Mix stands for hours in a 14 mm stainless pipe that runs from a cooled tank down to a freezer, and it must stay below 4 °C there. The tank's underside is the datum. The pipe is welded to the next piece 168.5 mm below, and that weld must stay accessible.

The only cold source is a 10 mm copper refrigerant tube at -4 °C, which crosses beside the pipe 5 mm below the datum, with its axis 16 mm from the pipe's. Foam lagging covers the pipe, and about 1.5 W leaks in along the way. Holes of 34 mm in the tank's jacket and in the shelf limit the diameter. Make 300 a year.

Stainless steel conducts too poorly to bring cold down its own wall, so a thick copper sleeve does it. It is sawn to 150 mm and soldered both to the pipe and to the refrigerant tube.

With 22 mm outside it just touches the tube, whose axis is 16 mm away: 11 + 5. The bore is 14.2 mm, a gap that solder fills. That leaves 222 mm² of copper. With 1.5 W entering evenly, the far end is 1.5 x 0.15 / (2 x 390 x 0.000222) = 1.3 K warmer than the top, so the pipe stays near -3 °C apart from the drop in the solder. Whether standing mix begins to freeze there must be tested.

The sleeve ends 18.5 mm above the weld, and the 34 mm holes leave 6 mm all round for foam.

CAD program (CadQuery, mm):

```python
"""Cold sleeve."""

import cadquery as cq

FEED_D = 14
COLD_SLEEVE_D = 22
COLD_SLEEVE_LONG = 150

# carries the refrigerant tube's cold down the pipe: 1.5 W entering evenly warms its far end by 1.3 K
sleeve = (
    cq.Workplane("XY")
    .circle(COLD_SLEEVE_D / 2)
    .circle((FEED_D + 0.2) / 2)
    .extrude(-COLD_SLEEVE_LONG)
)

result = sleeve
```
